Flat steel sliders, 19 mm thick, shift sideways inside a pallet shuttle and carry its load. Each runs on edge between lower and upper shoes. We need that shoe.

- Guide the slider's edge and keep it from tipping sideways, with about 0.5 mm of play.
- Carry 4.4 kN at the shoe's middle. At the end of its stroke the slider reaches only 25.5 mm past that point, and its corner has an 8 mm radius.
- Speed is about 40 mm/s, over a stroke of up to 117 mm.
- The running face is a bought PTFE-lined strip, 80 x 19 x 1 mm.
- The running face lies 7 mm from the frame plate that the shoe sits on.
- Two M4 screws come through that plate, 50 mm apart.
- Twenty per shuttle, 4,000 a year.

The shoe is a short channel, milled from 25 x 15 bright C45 flat bar. At 4,000 a year it stays a simple cut: the outside to 24.5 x 13, one straight groove and two threads.

The groove is 19.5 wide for the 19 mm slider. Its floor is 6 mm thick, which with the 1 mm strip gives the 7 mm asked for. Lips 2.5 thick and 7 high stand beside it and overlap the slider by 6 mm above the strip. Their inner edges have a 0.5 mm chamfer to lead the slider in.

The length of 80 matches the strip. At the end of the stroke the slider still covers 40 + 25.5 - 8 = 57.5 mm of it, so the mean pressure is 4,400 / (57.5 x 19) = 4.0 MPa. The load sits off the middle of that contact, but even some 9 MPa at its end is low for a PTFE-lined strip.

Both M4 threads go right through the groove's floor and are covered by the strip. The screws come from the other side, so no head can touch the slider.

The part in OpenSCAD (millimetres):

```openscad
// Slider shoe.

$fn = 96;

lead_in = 0.5;  // chamfer on the lips' inner edges
slider = 19;
slider_play = 0.5;
shoe_long = 80;
shoe_web = 6;
shoe_lip = [2.5, 7];
shoe_screws = 50;
shoe_groove = slider + slider_play;
shoe_wide = shoe_groove + 2 * shoe_lip[0];
shoe_high = shoe_web + shoe_lip[1];
eps = 0.01;

module shoe_profile() {
    polygon([
        [-shoe_wide / 2, 0],
        [shoe_wide / 2, 0],
        [shoe_wide / 2, shoe_high],
        [shoe_groove / 2 + lead_in, shoe_high],
        [shoe_groove / 2, shoe_high - lead_in],
        [shoe_groove / 2, shoe_web],
        [-shoe_groove / 2, shoe_web],
        [-shoe_groove / 2, shoe_high - lead_in],
        [-shoe_groove / 2 - lead_in, shoe_high],
        [-shoe_wide / 2, shoe_high]
    ]);
}

module slider_shoe() {
    difference() {
        rotate([90, 0, 90])
            linear_extrude(shoe_long, center = true)
                shoe_profile();
        for (x = [-shoe_screws / 2, shoe_screws / 2])
            translate([x, 0, -eps])
                cylinder(h = shoe_web + 2 * eps, r = 4 / 2);
    }
}

slider_shoe();
```
